Cables rise through the middle of an oil-filled gear case in a robot's column, and this part gives them a dry way. It stands in a fixed steel gear, in a bore 70 mm wide and 26 mm deep whose floor has a 60 mm hole. From that floor, a 70 x 90 x 10 mm lip seal sits at 87 to 97 mm in the housing above, which turns 180° each way at up to 180°/s. Beyond the seal is a 74 mm recess with its ceiling at 103 mm. The cables fill a circle of about 46 mm. 400 a year.

Oil must not pass at the foot or at the seal. The foot is 70.08 mm in a 70 mm bore: shrunk in, it needs no thread, screw or gasket. The bore stays 60 mm throughout, flush with the hole below, so plugs and cables meet no step. That leaves a 5 mm wall.

The tube is 101 mm long and ends 2 mm under the ceiling. Its top has a 30° lead-in, 2.1 mm deep, so that the seal's lip rides up without being cut. The lead-in ends 0.4 mm above the seal, and the lip runs on the full 70 mm.

C45 is turned from thick tube, which saves boring out a solid bar. The seal track is induction hardened against wear from the lip, then ground together with the shrink fit.

CAD program (CadQuery, mm):

```python
"""Cable tube. The harness's dry way through the oil of axis 1. z points up, and the floor of the gear's bore lies at z = 190."""

import math
import cadquery as cq

LEAD_IN = 0.5
SHRINK_STRAIN, SHRINK_LIMITS = 0.0017, (0.02, 0.08)  # a shaft is so much over the bore that is shrunk onto it


def shrunk(bore):
    """The shaft for this bore."""
    return bore + sorted([round(SHRINK_STRAIN * bore, 2), *SHRINK_LIMITS])[1]


def lead_in(d):
    """Drop and run of the 30 degree lead-in of DIN 3760, at the free end of the diameter on which a seal runs."""
    drop = round(math.sqrt(d) / 4, 1)
    return drop, round(drop / math.tan(math.radians(30)), 1)


CABLE_TUBE = dict(d=70, bore=60, low=190, high=291)
SWIVEL_GEAR = dict(web=216)

low, high = CABLE_TUBE["low"], CABLE_TUBE["high"]
seat_r = shrunk(CABLE_TUBE["d"]) / 2
track_r = CABLE_TUBE["d"] / 2
bore_r = CABLE_TUBE["bore"] / 2
drop, run = lead_in(CABLE_TUBE["d"])

# Half section (radius, z)
tube = (
    cq.Workplane("XZ")
    .polyline([
        (seat_r - LEAD_IN, low),
        (seat_r, low + LEAD_IN),
        (seat_r, SWIVEL_GEAR["web"]),
        (track_r, SWIVEL_GEAR["web"]),
        (track_r, high - run),
        (track_r - drop, high),
        (bore_r + LEAD_IN, high),
        (bore_r, high - LEAD_IN),
        (bore_r, low + LEAD_IN),
        (bore_r + LEAD_IN, low),
    ])
    .close()
    .revolve(360, (0, 0, 0), (0, 1, 0))
)

result = tube
```
